- An upright on a field robot that carries a survey receiver on its rear side and steadies the rails under the antenna mast.
- Datum: underside of the lower frame; heights go up from there.
- Front side: three level rails, each 20 mm high with a slot for M5 nuts, with middles at 10, 230 and 250 mm. All their faces lie in one plane.
- Rear side: the receiver's flat front, with two M5 threads, 14 mm deep, at 300 and 360 mm.
- Receiver, terminal and radio weigh 2.1 kg, centred about 370 mm up.
- In 3 g bumps the mast twists the two upper rails with about 15 N m, fore and aft.
- 20 mm is free between the rails' faces and the receiver.
- Rain and sun; ten a year.

The upright has to fill a 20 mm gap with rails in front and a receiver behind, so every screw must pass through it and end flush. It is a 380 mm length of 20 x 20 aluminium profile, sawn, drilled and anodised black.

Three screws enter from the rear at 10, 230 and 250 mm, and two from the front at 300 and 360 mm. Each head lies in a 9 mm counterbore, 6.5 mm deep, on the profile's core, so the receiver and the rails seat flat.

The post reaches down to the lowest rail to stop the twist. Over 220 mm, 15 N m becomes 68 N at the bottom screw. The greatest bending is at the 230 mm hole: 15 N m from the mast and, at 3 g, 62 N x 140 mm = 8.7 N m from the receiver, together roughly 38 MPa. The top end stands 20 mm above the last screw. No end threads are needed.

CAD program (CadQuery, mm):

```python
"""Receiver post."""

import cadquery as cq

BAR = 20
BAR_CORNER = 2
SLOT, SLOT_LIP, SLOT_WIDE, SLOT_WALL, SLOT_FLOOR, SLOT_DEEP = 5.2, 1.8, 11.8, 1, 4.6, 6.35
CORE = 4.2  # the core hole is the M5 tap's drill size
SINK, SINK_DEEP = 9, 6.5  # screw heads lie sunk on the profile's core
M5_HOLE = 5.5
LOWER_Z = 290
BRIDGE_Z = 510
RECEIVER_SCREWS_Z = (580, 640)
RECEIVER_POST = 380
LOWER_UNDER = LOWER_Z - BAR / 2


def bar_blank(length):
    face = BAR / 2
    half = [
        (face - SLOT_DEEP, SLOT_FLOOR / 2),
        (face - SLOT_LIP - SLOT_WALL, SLOT_WIDE / 2),
        (face - SLOT_LIP, SLOT_WIDE / 2),
        (face - SLOT_LIP, SLOT / 2),
        (face, SLOT / 2),
    ]
    slot = cq.Workplane("XY").polyline([(x, -y) for x, y in half] + half[::-1]).close().extrude(length)
    blank = cq.Workplane("XY").rect(BAR, BAR).extrude(length).edges("|Z").fillet(BAR_CORNER)
    for turn in (0, 90, 180, 270):
        blank = blank.cut(slot.rotate((0, 0, 0), (0, 0, 1), turn))
    return blank.cut(cq.Workplane("XY").circle(CORE / 2).extrude(length))


def bar_face(side):
    """The bar's face towards +x or -x, with z pointing out of it and x along the bar."""
    return cq.Workplane(cq.Plane(origin=(side * BAR / 2, 0, 0), xDir=(0, 0, 1), normal=(side, 0, 0)))


sunk = [
    (-1, (LOWER_Z, BRIDGE_Z, BRIDGE_Z + BAR)),
    (1, RECEIVER_SCREWS_Z),
]

piece = bar_blank(RECEIVER_POST)
for side, screws_z in sunk:
    piece = (
        piece.copyWorkplane(bar_face(side))
        .pushPoints([(z - LOWER_UNDER, 0) for z in screws_z])
        .cboreHole(M5_HOLE, SINK, SINK_DEEP)
    )

result = piece
```
